Two eyepiece housings swing on this closed, light-tight top of a microscope head. From the head's vertical axis (x right, y rearward) and the plane on which it rests, their hollow pivots stand at (±19.4, -16.6, 23.3), leaning 45 degrees forward and 6.5 degrees outward; each has an M16 x 0.5 thread under a 25 mm land and a 3 mm stop pin 16 mm up the slope, and bears 6 N at 75 mm out. From below come a 1 mm floor plate, four M3 screws at 26.5 mm radius on the x and y axes, reaching 8.5 mm up, two 3 mm pins at (±17.5, 21) reaching 4 mm up, and two prisms within x ±21.3, y -5.3 to 14.5 and 12.7 mm height; the plate turns on a ring of 71 mm outer diameter, and 10,000 heads are built yearly for indoor use.

The body is a hollow cap with two slanted seats. It is die-cast in A380 with 2.5 mm walls and drafted sides, and painted black inside against stray light.

The seats are 5 mm thick. A recess 0.7 mm deep locates each pivot's land, and 4.3 mm remain for the M16 thread. The load is only 6 x 75 = 450 N mm, and the broad land takes it. A tilted set-up machines recess, thread hole and pin hole together, so the casting need not hold the two angles.

Screws and pins enter 6 mm bosses, each tied to the outer wall by a 2.2 mm web. The prisms stand free between them.

A 1 mm ledge around the lower edge laps over the floor plate and keeps out dust and light. The body's own rim ends 0.3 mm above the resting plane, so the plate alone slides on the ring.

The part in build123d (millimetres):

```python
"""Head body."""

from math import atan2, degrees, radians, tan
from build123d import *

SIDES = (1, -1)  # right, left
UP = (Align.CENTER, Align.CENTER, Align.MIN)
DOWN = (Align.CENTER, Align.CENTER, Align.MAX)
DRAFT, WALL, PRESS = 1, 2.5, 0.01  # a pin's hole is this share of its diameter too small
PITCH = {1.6: 0.35, 2: 0.4, 2.5: 0.45, 3: 0.5, 4: 0.7}
TOE = 6.5
INCLINE = 45
HEAD_HALF, HEAD_NOSE, HEAD_CORNER, HEAD_R, HEAD_EAVE, HEAD_TOP, HEAD_LEAN, FACET_T = 39.5, -38.5, -32, 43, 7, 44, 21, 5
FLOOR_T, FLOOR_INSET, HEAD_RIM, HEAD_SCREW_R = 1, 1.3, 0.3, 26.5
HEAD_PINS, HEAD_PIN_DEPTH = [(s * 17.5, 21) for s in SIDES], 4
HEAD_SCREWS = [(x * HEAD_SCREW_R, y * HEAD_SCREW_R) for x, y in ((1, 0), (0, 1), (-1, 0), (0, -1))]
PIVOT_AT = (19.4, -16.6, 23.3)
PIVOT_M = 16
LAND_D = 25
LAND_SINK = 0.7
PIN_R = 16
PIN_D = 3


def slope(angle):
    return tan(radians(angle))


def drill(places, d, depth, tap=None, tap_depth=None):
    """Drills down from each place, as seen along its z; a tapped hole stands at its major diameter."""
    with Locations(*places):
        Cylinder(d / 2, depth, align=DOWN, mode=Mode.SUBTRACT)
        with Locations(Pos(0, 0, -depth) * Rot(180, 0, 0)):
            Cone(d / 2, 0, 0.3 * d, align=UP, mode=Mode.SUBTRACT)
        if tap:
            Cylinder(tap / 2, tap_depth, align=DOWN, mode=Mode.SUBTRACT)


def tapped(places, m, depth):
    drill(places, m - PITCH[m], depth + 1.6 * PITCH[m], m, depth)


def through(places, d, depth):
    with Locations(*places):
        Cylinder(d / 2, depth, align=DOWN, mode=Mode.SUBTRACT)


def below(points, z):
    return [Pos(x, y, z) * Rot(180, 0, 0) for x, y in points]


def posts(points, z, height, d, toward, reach, web=None, draft=DRAFT):
    """Drafted screw bosses that end at z, each tied by a web to the wall that lies away from toward."""
    with BuildPart() as part:
        for x, y in points:
            with BuildSketch(Plane.XY.offset(z)) as section:
                with Locations(Pos(x, y) * Rot(0, 0, degrees(atan2(y - toward[1], x - toward[0])))):
                    if web:
                        Circle(d / 2)
                        Rectangle(reach, web, align=(Align.MIN, Align.CENTER))
                    else:
                        SlotCenterPoint((reach / 2, 0), (reach, 0), d)
            extrude(section.sketch, height, taper=-draft)
    return part.part


def facet(side):
    """Where a prism housing stands on the head."""
    return Pos(side * PIVOT_AT[0], *PIVOT_AT[1:]) * Rot(INCLINE, 0, 0) * Rot(0, side * TOE, 0)


def head_plan(inset, z=0, lean=0):
    half, r, front = HEAD_HALF - inset - z * slope(1.5), HEAD_R - inset - z * slope(1.5), 1.6 * inset + z * slope(1.5)
    corner = (r * r - half * half) ** 0.5 - lean
    with BuildSketch() as plan:
        with BuildLine():
            Polyline((-half, corner), (-half, HEAD_CORNER + front), (0, HEAD_NOSE + front), (half, HEAD_CORNER + front), (half, corner))
            ThreePointArc((half, corner), (0, r - lean), (-half, corner))
        make_face()
        fillet(plan.vertices().sort_by(Axis.Y)[0], 40)
        fillet(plan.vertices().group_by(Axis.Y)[1], 1.5)
    return Pos(0, 0, z) * plan.sketch


def head_form(inset, sink):
    with BuildPart() as form:
        loft([head_plan(inset, HEAD_RIM), head_plan(inset, HEAD_EAVE - inset / 4), head_plan(inset, HEAD_TOP - inset, HEAD_LEAN - inset / 3)], ruled=True)
        for s in SIDES:
            split(bisect_by=Plane(facet(s)).offset(-sink), keep=Keep.BOTTOM)
    return form.part


cast = False

with BuildPart() as room:
    add(head_form(WALL, FACET_T))
    add(posts(HEAD_SCREWS + HEAD_PINS, FLOOR_T, HEAD_TOP, 6, (0, 0), 16, web=2.2, draft=0.7), mode=Mode.SUBTRACT)
with BuildPart() as body:
    add(head_form(0, -0.4 * cast))
    add(room.part, mode=Mode.SUBTRACT)
    extrude(head_plan(FLOOR_INSET), FLOOR_T, dir=(0, 0, 1), mode=Mode.SUBTRACT)  # the floor laps this ledge against dust and stray light
    if not cast:
        drill(below(HEAD_PINS, FLOOR_T), PIN_D + 0.05, HEAD_PIN_DEPTH + 1)
        through([facet(s) for s in SIDES], LAND_D, LAND_SINK)
        through([facet(s) for s in SIDES], PIVOT_M, FACET_T + 1)
        through([facet(s) * Pos(0, PIN_R) for s in SIDES], PIN_D * (1 - PRESS), FACET_T + 1)
        tapped(below(HEAD_SCREWS, FLOOR_T), 3, 8.5)

result = body.part
```
